This is the core of a surveying telescope. It holds all optics in line and swings between two uprights 71 mm apart.

Datum: where sight line and tilt axis cross; plus is toward the target.
- Trunnions on both sides: 18 mm spigots, faces at ±33.5 mm, three M2.5 screws on a 27.5 mm circle
- Objective cell: 53 mm spigot from +56 mm, flange face at +64.2 mm; M3 set screw from below at +58 mm
- Beam splitter: 30 mm diameter, +6 to +30 mm; it sends light up and down at +18 mm, through 22 mm openings
- Focusing tube: 24 mm diameter, seated from −12 to +4 mm, M3 set screw from above at −4 mm; it enters from the rear through a 35 mm opening, and reaches back to −59 mm in a 34 mm sleeve
- Electronics above and below: plates at ±26 mm, screws at ±23 by ±30 mm; covers at ±34 mm, screws at ±26 mm across by −45 and +53.5 mm along
- Swing radius below 88 mm
- Jerk: 35 N; drive torque 0.7 N m
- Outdoors; 2,000 a year

Optics need one stiff line, and electronics need room above and below it. So the body is a barrel along the sight line inside a box that is open at top and bottom. Two shallow rooms result, each with bosses for its plate and cover.

This shape suits die casting in A380: the die parts at the middle plane, and two slides enter from front and rear. The front one forms the barrel's bore, the rear one the 35 mm opening. The outside drafts by 1 degree. The box's walls grow from 2.7 mm at the rims to 3.9 mm at the middle. Round the splitter the barrel is 3 mm thick.

Casting alone can't align lenses. Seats for objective, splitter, focusing tube and trunnions are bored after casting, to 53, 30, 24 and 18 mm. The trunnion pads are faced 67 mm apart, 2 mm clear of each upright.

The box's corners swing at about 72 mm, well inside 88.

The model, in CadQuery:

```python
"""Telescope body."""

import math
import cadquery as cq

DRAFT = 1  # degrees
CAST_DRAFT = 1.5
STOCK = 0.5  # left on cast faces that are machined
PITCH = {2: 0.4, 2.5: 0.45, 3: 0.5, 4: 0.7, 6: 1}
BUSH_D = 36
TRUNNION_SPIGOT = 18
TRUNNION_BOLT_R = 13.75
TUBE_X, TUBE_Y, TUBE_Z, TUBE_PAD = 33.2, (-51, 64), 34, 33.5
TUBE_WALL = 3
HOOD_BOLTS = [(x, y) for x in (-26, 26) for y in (-45, 53.5)]
SUBFRAME_Z = 26
SUBFRAME_BOLTS = [(x, y) for x in (-23, 23) for y in (-30, 30)]
CELL_SEAT = 53
CELL_D = 60
SPLITTER_D, SPLITTER_Y, SPLITTER_PIN = 30, (6, 30), (13, 7.6)  # a pin in a notch of its rim clocks it
GUIDE_TUBE_D = 24


def slope(length, degrees=DRAFT):
    return abs(length) * math.tan(math.radians(degrees))


def oblong(width, height, radius):
    section = cq.Sketch().rect(width, height)
    return section.vertices().fillet(radius) if radius else section


def drafted(width, height, radius, at, start, end, draft=DRAFT):
    """A solid over an oblong, from height start to height end; it narrows by the draft."""
    inset = math.copysign(slope(end - start, abs(draft)), draft)
    base = oblong(width, height, radius)
    top = oblong(width - 2 * inset, height - 2 * inset, radius and radius - inset)
    return (
        cq.Workplane("XY", origin=(*at, start))
        .placeSketch(base, top.moved(cq.Location((0, 0, end - start))))
        .loft(ruled=True)
    )


def peg(start, end, d, plane="ZX"):
    """A round pin of diameter d on the plane's axis."""
    return cq.Workplane(plane).workplane(offset=start).circle(d / 2).extrude(end - start)


def turned(*profile):
    """Revolves a section of (diameter, y) about y."""
    points = [(d / 2, y) for d, y in profile]
    return cq.Workplane("XY").polyline(points).close().revolve(360, (0, 0, 0), (0, 1, 0))


BLIND = 4


def tapped(points, z, d, depth):
    """Blind tapped holes, drawn at their thread's size, with the tap drill's hole below it."""
    core, floor = d - PITCH[d], depth + BLIND * PITCH[d]
    hole = (
        cq.Workplane("XZ")
        .polyline([(0, 1), (d / 2, 1), (d / 2, -depth), (core / 2, -depth), (core / 2, -floor), (0, -floor - 0.3 * core)])
        .close()
        .revolve(360, (0, 0, 0), (0, 1, 0))
        .val()
    )
    return cq.Workplane("XY", origin=(0, 0, z)).pushPoints(points).eachpoint(lambda loc: hole.moved(loc))


def barrel_core():
    """The light's way through the casting, from the objective."""
    return turned(
        (0, -13), (22.4, -13), (23, SPLITTER_Y[0] + STOCK), (28.5, SPLITTER_Y[0] + STOCK),
        (29.2, SPLITTER_Y[1] + 2), (31, SPLITTER_Y[1] + 4), (49, 55), (51.8, 55),
        (52.2, TUBE_Y[1] + 2), (0, TUBE_Y[1] + 2),
    )


def eyepiece_core():
    start, end = TUBE_Y[0] + TUBE_WALL + 2, TUBE_Y[0] - 1
    return turned((0, start), (35.2, start), (35.2 + 2 * slope(end - start, CAST_DRAFT), end), (0, end))


CELL_FACE = TUBE_Y[1] + 0.2


def telescope_skin():
    barrel = turned(
        (0, -12.1), (35, -11.7), (36, -11), (36, SPLITTER_Y[1] + 2),
        (58, 55), (58, TUBE_Y[1] - 2), (0, TUBE_Y[1] - 2),
    )
    width, length, middle = 2 * TUBE_X, TUBE_Y[1] - TUBE_Y[0], (0, sum(TUBE_Y) / 2)
    inset = TUBE_WALL + 0.3
    room = drafted(width - 2 * inset, length - 2 * inset, 5 - inset, middle, TUBE_Z + 1, -0.01)
    for top, bolts in ((TUBE_Z + 2, HOOD_BOLTS), (SUBFRAME_Z + STOCK, SUBFRAME_BOLTS)):
        for x, y in bolts:
            at = (x + math.copysign(3, x), y - (y < -40))
            room = room.cut(drafted(12, 5.6 + 2 * (y < -40), 2.5, at, top, -1, -DRAFT))
    pad = peg(27.5, 32, 34, "YZ").intersect(drafted(8, 40, 0, (31.5, 0), -1, 20))
    room = (
        room.cut(pad)
        .cut(pad.mirror("YZ"))
        .cut(drafted(70, 4, 0, (0, 20), -1, 14, 2))
        .cut(cq.Workplane("XY", origin=(0, 42, -1)).rect(70, 42).extrude(2.5))
        .cut(drafted(70, 10, 0, (0, 60), -1, 13))
    )
    bush = peg(32, TUBE_PAD, BUSH_D - 1, "YZ")
    return (
        drafted(width, length, 5, middle, 0, TUBE_Z)
        .cut(room)
        .mirror("XY", union=True)
        .union(bush)
        .union(bush.mirror("YZ"))
        .union(peg(TUBE_Y[1] - 2, CELL_FACE, CELL_D))
        .union(barrel)
    )


LIGHT_WAY_Y = sum(SPLITTER_Y) / 2
LIGHT_WAY_D = 22
SUBFRAME_SEAT_D = 10

body = (
    telescope_skin()
    .cut(barrel_core())
    .cut(eyepiece_core())
    .cut(peg(55, 70, CELL_SEAT))
    .cut(peg(SPLITTER_Y[0], 40, SPLITTER_D))
    .cut(peg(-14, 10, GUIDE_TUBE_D))
    .cut(cq.Workplane("XY", origin=(0, LIGHT_WAY_Y, -20)).circle(LIGHT_WAY_D / 2).extrude(40))
)

spigot = peg(26, 40, TRUNNION_SPIGOT, "YZ")
trunnion_bolts = (
    cq.Workplane("YZ", origin=(TUBE_PAD - 7, 0, 0))
    .polarArray(TRUNNION_BOLT_R, 90, 360, 3)
    .circle(2.5 / 2)
    .extrude(8)
)
for tool in (spigot, trunnion_bolts):
    body = body.cut(tool).cut(tool.mirror("YZ"))

subframe_seats = (
    cq.Workplane("XY", origin=(0, 0, SUBFRAME_Z))
    .pushPoints(SUBFRAME_BOLTS)
    .circle(SUBFRAME_SEAT_D / 2)
    .extrude(TUBE_Z - SUBFRAME_Z)
)
hood_holes = tapped(HOOD_BOLTS, TUBE_Z, 2.5, 6.5)
subframe_holes = tapped(SUBFRAME_BOLTS, SUBFRAME_Z, 2.5, 6)
for tool in (subframe_seats, hood_holes, subframe_holes):
    body = body.cut(tool).cut(tool.mirror("XY"))

body = (
    body.cut(cq.Workplane("YZ", origin=(SPLITTER_PIN[0] + 0.5, SPLITTER_PIN[1], 0)).circle(2 / 2).extrude(6))
    .cut(cq.Workplane("XY", origin=(0, -4, 11)).circle(3 / 2).extrude(8))
    .cut(cq.Workplane("XY", origin=(0, 58, -30)).circle(3 / 2).extrude(4.5))
)

result = body
```
